Six hundred of these a year form the pivot of a sprung arm that carries a swivel caster under a farm platform. The arm is a folded steel channel 80 mm wide; it rocks 7 degrees on an M16 bolt between two brackets whose inner faces are 84 mm apart. The bolt runs in two lined bushes, 18 mm outside and 20 mm long, pressed in until they lie 8 mm inside the ends of this part. Caster and spring together load the pivot with up to 10 kN, and a caster turned sideways adds a twist of 165 N m along the arm. Mud and wash water reach it.

The bushes need a round, straight seat in a welded arm, so I turn a sleeve from S235 bar, weld it through both walls of the channel and ream it afterwards, when the heat has done its bending.

It is 83.5 mm long. That leaves 0.5 mm of play between the brackets, and the ends stand 1.75 mm proud of the channel, so the sleeve rubs there and not the arm's painted sides. A 3 mm fillet on the outside would stand 1.25 mm past each end and foul the brackets, so both welds go on the inner faces of the channel's walls. The outside is 30 mm, which leaves a 6 mm wall round the 18 mm bore for welding and pressing. The bore runs straight through, so one reamer pass lines up both seats.

The bushes' middles are 47.5 mm apart, so the twist puts 3.5 kN on each. With their share of the main load each sees at most 8.5 kN on 320 mm², about 27 MPa. Edges are broken by 0.5 mm to start the bushes.

CAD program (build123d, mm):

```python
"""Arm sleeve."""

from functools import cache
from build123d import *

PLAY = 0.5  # end play of pinned parts
SLEEVE_D = 30
BRACKET_GAP = 84
ARM_BUSH = (16.06, 18, 20)


def contour(corners, plane=Plane.XY):
    with BuildSketch(plane) as sketch:
        Polygon(*[corner[:2] for corner in corners], align=None)
        for x, y, radius in (corner for corner in corners if len(corner) == 3):
            fillet(sketch.vertices().sort_by_distance((x, y, 0))[0], radius)
    return sketch.sketch


def ring_profile(bore, outside, length, edge=0.5):
    a, b, z = bore / 2, outside / 2, length / 2
    return [(a, edge - z), (a + edge, -z), (b - edge, -z), (b, edge - z), (b, z - edge), (b - edge, z), (a + edge, z), (a, z - edge)]


def turned(profile):
    """A round piece about z, from its half section (radius, z)."""
    with BuildPart() as part:
        revolve(contour(profile, Plane.XZ), Axis.Z)
    return part.part


@cache
def make_arm_sleeve():
    return turned(ring_profile(ARM_BUSH[1], SLEEVE_D, BRACKET_GAP - PLAY))


result = make_arm_sleeve()
```
